A plastic electronics housing is screwed to an upright metal plate, and leads pass from one to the other. Keep dust and splashes out of that passage. Heights are above the motor's shaft axis; x is from its centre plane.

- Plate: window 44 wide, from 64 to 91.5. Two 4.1 mm holes for locating pegs go through at (±16, 59.5), and two 3 mm threaded holes at (±18.9, 97).
- Housing: flat rear face up to 102, made of two pieces that part at 51.5. Its openings lie within the plate's window.
- Four screws at (±28.5, 47.3) and (±28.5, 96.5) seal themselves. Round stops about them, 5.3 mm across at the foot, hold the faces 0.8 mm apart.

The seal must stay on the housing while that is lifted into place. One for each unit, 6,000 a year.

Plastic shouldn't be bent by its own seal, so I choose closed-cell foam, 1.2 thick, which the stops let down to 0.8. It is self-adhesive and cut on a steel-rule die.

The shape is a frame 50.8 wide, from 52 to 100.5 high. Its lower edge stays 0.5 above the housing's parting line, so the foam lies on one piece only and no step runs under it.

The opening is 44.6 wide and runs from 55.5 to 91.8. It reaches well below the window on purpose: the peg holes then lie inside the seal and can't leak to the outside. The top bar is 8.7 high and covers the two threaded holes, with at least 2 mm of foam round each.

The side bars are 3.1 wide. They end at x = 25.4, just short of the screws' stops.

The model, in CadQuery:

```python
"""Housing gasket."""

import cadquery as cq

GASKET_T = 1.2
HOUSING_GASKET_H, HOUSING_GASKET_OPEN = (8.5, 57), (12, 48.3)  # heights of its outline and its opening
SINK_R = 2.5
WINDOW_W = 44
GASKET_WEB = 3.1


def rounded_plate(wide, heights):
    low, top = heights
    return (
        cq.Workplane("XY", origin=(0, (low + top) / 2, 0))
        .rect(wide, top - low)
        .extrude(GASKET_T)
        .edges("|Z")
        .fillet(SINK_R)
    )


def housing_gasket():
    """Round the plate's window; y = 0 lies 43.5 above the motor's shaft axis."""
    opening = WINDOW_W + 0.6
    return rounded_plate(opening + 2 * GASKET_WEB, HOUSING_GASKET_H).cut(
        rounded_plate(opening, HOUSING_GASKET_OPEN)
    )


result = housing_gasket()
```
